A laser scanner and a display share one mount on the left armrest's accessory rail. Design that mount; we build 100 chairs a year.

The rail is 20 mm square and runs fore and aft. Its front 5.5 mm vertical hole is the datum, and a second hole lies 96 mm behind it. The scanner is 76 mm square, centred 47 mm behind and 16 mm outboard; its two M5 threads face down, 40 mm outboard, 23 and 71 mm behind. The display's post has a foot 26 by 10 mm with two M5 threads facing down, 14 mm ahead of the datum, 40 and 52 mm outboard.

The scanner weighs 0.4 kg. People press the display, 190 mm above the mount, with up to 50 N from any side. Both units must come off separately.

Everything stands on one level, so I use a flat plate on top of the rail, laser-cut from 6 mm 6061-T6.

The rail's two holes fall just outside the scanner's footprint, 9 mm ahead of it and 11 mm behind. The bolts can therefore be reached with the scanner in place. The threads of scanner and post lie at least 30 mm outboard of the rail's outer edge, so their screws go in from below, each unit by itself. All six holes are 5.5 mm.

The outline covers the scanner and then tapers forward, under the display's post, to a front edge 40 mm wide. Rounded corners of 8 mm suit a part at hand height.

A 50 N push at 190 mm is 9.5 N m. Taken by a strip only 60 mm wide, 6 mm of plate sees about 26 MPa.

The part in build123d (millimetres):

```python
"""Scanner plate. x outboard from the middle of the chair, y rearward, z up from the top of the rail; the datum hole is at (312, 0)."""

from math import cos, radians, sin, tan
from build123d import *

ARMREST_X = 268
CLAMP_OUT = 34
ACCESSORY_X = ARMREST_X + CLAMP_OUT + 10
ACCESSORY_FRONT = {1: -12, -1: 38}
ACCESSORY_SCREWS = (12, 52, 108)
BRACKET_T = 6
SCANNER_HOLES = [(24, -24), (24, 24)]
SCANNER_AT = (328, 47)
DISPLAY_POST_AT = (358, -14)
CLEAR = {3: 3.4, 4: 4.5, 5: 5.5, 6: 6.6, 8: 9, 10: 11, 12: 12.5}


def polar(radius, angle, centre=(0, 0)):
    return centre[0] + radius * cos(radians(angle)), centre[1] + radius * sin(radians(angle))


def turned(point, angle, centre=(0, 0)):
    return polar(point[1], angle + 90, polar(point[0], angle, centre))


def outline(*corners):
    """A face through corners (x, y) or (x, y, radius)."""
    points, ends, edges = [Vector(*c[:2]) for c in corners], [], []
    for k, corner in enumerate(corners):
        p = points[k]
        if len(corner) < 3:
            ends.append((p, p))
            continue
        back, on = (points[k - 1] - p).normalized(), (points[(k + 1) % len(points)] - p).normalized()
        half = radians(back.get_angle(on)) / 2
        ends.append((p + back * corner[2] / tan(half), p + on * corner[2] / tan(half)))
        crown = p + (back + on).normalized() * corner[2] * (1 / sin(half) - 1)
        edges.append(Edge.make_three_point_arc(ends[-1][0], crown, ends[-1][1]))
    edges += [Edge.make_line(ends[k - 1][1], ends[k][0]) for k in range(len(ends)) if (ends[k - 1][1] - ends[k][0]).length > 1e-6]
    face = Face(Wire(edges))
    return face if face.normal_at().Z > 0 else -face


def holes(diameter, centres, mode=Mode.SUBTRACT):
    with Locations(*centres):
        Circle(diameter / 2, mode=mode)


with BuildPart() as part:
    with BuildSketch():
        add(outline((286, 112, 8), (286, -8, 8), (338, -44, 8), (378, -44, 8), (378, 90, 8), (330, 112, 8)))
        holes(CLEAR[5], [(ACCESSORY_X, ACCESSORY_FRONT[1] + y) for y in ACCESSORY_SCREWS[::2]])
        holes(CLEAR[5], [turned(hole, 0, SCANNER_AT) for hole in SCANNER_HOLES])
        holes(CLEAR[5], [turned((u, 0), 0, DISPLAY_POST_AT) for u in (-6, 6)])
    extrude(amount=BRACKET_T)

result = part.part
```
